- Keeps a robot's battery in its place on the chassis; a separate strap holds the pack down.
- Battery: 100 x 150 mm, 90 high, 2.5 kg, lifted in and out from above.
- It rests on two foam pads, 90 x 24 mm, squeezed to 7.3 mm, lying across the pack 52 mm either side of its middle.
- Below is a flat 5 mm aluminium chassis plate that can be tapped.
- Worst load: the robot runs into a wall at 1.2 m/s and stops within 15 mm. That is 48 m/s², or 120 N from the pack.
- Damp air and some spray from the floor.
- 3,000 a year.

A shallow tray with four upturned walls locates the pack and lets it lift straight out. It is laser cut from 1.5 mm DC01, bent and zinc plated against the damp.

The inside is 101 x 151 mm, half a millimetre clear all round. The walls are 30 mm high and so hold the lowest 21 mm of the pack above its pads. In a crash the pack, whose middle is higher than the walls, tips on its soft pads against the top edge of an end wall. This wall, 88 mm wide, then takes 120 N at 28.5 mm above the floor sheet: 3.4 N m on 33 mm³, or 104 MPa, which DC01 stands, as it yields at 140 MPa or more.

The walls stop short of the corners, so the four bends don't run into each other and nothing needs welding. Four M4 screws go down into the chassis at (±35, ±25). There they lie between the pads, and their 2.2 mm heads stay well below the pack.

The model, in CadQuery:

```python
"""Battery cradle."""

import cadquery as cq

SIDES = (-1, 1)  # left, right
CLEARANCE = {3: 3.4, 4: 4.5, 5: 5.5, 6: 6.6, 8: 9}  # ISO 273, medium
BATTERY_W = 100
BATTERY_L = 150
CRADLE_T = 1.5
CRADLE_H = 30
CRADLE_SCREWS = [(s * 35, e * 25) for s in SIDES for e in SIDES]


def folded(width, length, height, thickness):
    """A sheet folded up at both sides along y, bent at one thickness inside."""
    outside = (
        cq.Workplane("XY")
        .box(width, length, height, centered=(True, True, False))
        .edges("|Y and <Z")
        .fillet(2 * thickness)
    )
    inside = (
        cq.Workplane("XY", origin=(0, 0, thickness))
        .box(width - 2 * thickness, length, height, centered=(True, True, False))
        .edges("|Y and <Z")
        .fillet(thickness)
    )
    return outside.cut(inside)


x, y = (size / 2 + CRADLE_T + 0.5 for size in (BATTERY_W, BATTERY_L))
side_walls = folded(2 * x, 2 * (y - 8), CRADLE_H, CRADLE_T)
end_walls = folded(2 * y, 2 * (x - 8), CRADLE_H, CRADLE_T).rotate((0, 0, 0), (0, 0, 1), 90)
cradle = side_walls.union(end_walls)

screw_holes = (
    cq.Workplane("XY", origin=(0, 0, -1))
    .pushPoints(CRADLE_SCREWS)
    .circle(CLEARANCE[4] / 2)
    .extrude(CRADLE_T + 2)
)

result = cradle.cut(screw_holes)
```
